A finger on this lever frees a pair of locking pliers. It lies inside the moving handle, under a toggle link that has snapped past its dead centre. Datum: main pivot, x rearward, z up.

- Handle: 12.96 mm wide inside from x = 50 to 84, 15.96 mm from x = 110. Its floor is at z = -35 at x = 51, falls to -49.5 at x = 146, and ends there.
- Pivot: 3.9 mm pin at (80, -26).
- Link: 4.76 mm thick, with a round sole of 28 mm radius that comes to rest at (65.5, -33.4). This rest is the lock's stop, at about 160 N.
- Task: lift the sole 1.7 mm to break the lock, then throw it well clear.
- Finger push: 100 N at most, pivot friction included.

Wet conditions; 8,000 a year; the press takes no chrome-alloy sheet.

The finger has to beat 160 N plus friction, so the arms come first. The sole rests 14.5 mm from the pin and the finger presses about 80 mm from it, so 160 × 14.5 / 80 = 29 N is needed before friction. As the nose rises, the round sole rolls toward its tip at x = 51. The arm grows toward 29 mm and throws the link clear.

The lever is a shallow channel pressed from 1.52 mm C45, hardened and nickel plated. At 12.5 mm wide it has 0.23 mm on each side in the handle. Its nose rests on the handle's floor, so the stop load is shared between floor and pin.

The holes are 4.1 mm, free on the 3.9 mm pin. Behind the pin the walls run down into a spoon 15 mm wide. It ends at x = 164, 18 mm beyond the handle, where the finger finds it.

The part in CadQuery (millimetres):

```python
"""Release lever."""

import math
import cadquery as cq

LEVER_PIN = (80, -26)


def ease(rows, x, column=1):
    """A size that runs smoothly from one row (x, size, ...) to the next."""
    x = min(max(x, rows[0][0]), rows[-1][0])
    for a, b in zip(rows, rows[1:]):
        if x <= b[0]:
            f = (x - a[0]) / (b[0] - a[0])
            return a[column] + (b[column] - a[column]) * f * f * (3 - 2 * f)


SWELL_W = 20
SPOON_W, LEVER_END = 15, 164
MOVING_T, LEVER_W, LEVER_NOSE = 1.52, 12.5, 51
MOVING_BACK = [(-22, -53), (48, -36.5), (200, -57)]
LEVER_WIDTHS = [(88, LEVER_W, 3.8), (130, SPOON_W, 4.6)]
LEVER_FLOOR = ease(MOVING_BACK, LEVER_NOSE) + 2 * MOVING_T
LEVER_BACK = [(70, LEVER_FLOOR - MOVING_T), (135, -30.1), (230, -33.5)]
LEVER_SIDE = [(LEVER_NOSE, -46, 0), (LEVER_END, -46, 0), (LEVER_END - 4, -31.5, 4), (142, 73, -100),
              (LEVER_PIN[0], -35, 15), (LEVER_NOSE + 3, -29, 3)]
LEVER_HOLE = 4.1


def outline(arcs):
    """A closed wire from arcs (centre x, centre z, radius) and the tangents between them."""
    tangents = []
    for (ax, az, ra), (bx, bz, rb) in zip(arcs, arcs[1:] + arcs[:1]):
        run = math.hypot(bx - ax, bz - az)
        angle = math.atan2(bz - az, bx - ax) - math.pi / 2 - math.asin((rb - ra) / run)
        out = (math.cos(angle), math.sin(angle))
        tangents.append(((ax + out[0] * ra, az + out[1] * ra), (bx + out[0] * rb, bz + out[1] * rb)))
    wire = cq.Workplane("XZ").moveTo(*tangents[0][0])
    for (_, end), (start, _) in zip(tangents, tangents[1:] + tangents[:1]):
        wire = wire.lineTo(*end)
        if math.dist(end, start) > 1e-6:
            wire = wire.tangentArcPoint(start, relative=False)
    return wire.close()


def form(inside=False):
    """The body that the channel is pressed to, or the room inside it."""
    box, wall, sections = outline(LEVER_SIDE).val().BoundingBox(), MOVING_T * inside, []
    rim = box.zmax + 10 + wall
    for x in range(int(box.xmin) - 8, int(box.xmax) + 12, 4):
        y = ease(LEVER_WIDTHS, x) / 2 - wall * math.hypot(1, (ease(LEVER_WIDTHS, x + 1) - ease(LEVER_WIDTHS, x - 1)) / 4)
        z = ease(LEVER_BACK, x) + wall * math.hypot(1, (ease(LEVER_BACK, x + 1) - ease(LEVER_BACK, x - 1)) / 2)
        r = ease(LEVER_WIDTHS, x, 2) - wall
        section = (
            cq.Workplane("YZ", origin=(x, 0, 0))
            .moveTo(-y, rim)
            .lineTo(-y, z + r)
            .tangentArcPoint((-y + r, z), relative=False)
            .lineTo(y - r, z)
            .tangentArcPoint((y, z + r), relative=False)
            .lineTo(y, rim)
            .close()
        )
        sections.append(section.val())
    return cq.Workplane(obj=cq.Solid.makeLoft(sections))


pin_hole = cq.Workplane("XZ").moveTo(*LEVER_PIN).circle(LEVER_HOLE / 2).extrude(SWELL_W, both=True)

result = (
    form()
    .cut(form(inside=True))
    .intersect(outline(LEVER_SIDE).extrude(SWELL_W, both=True))
    .cut(pin_hole)
)
```
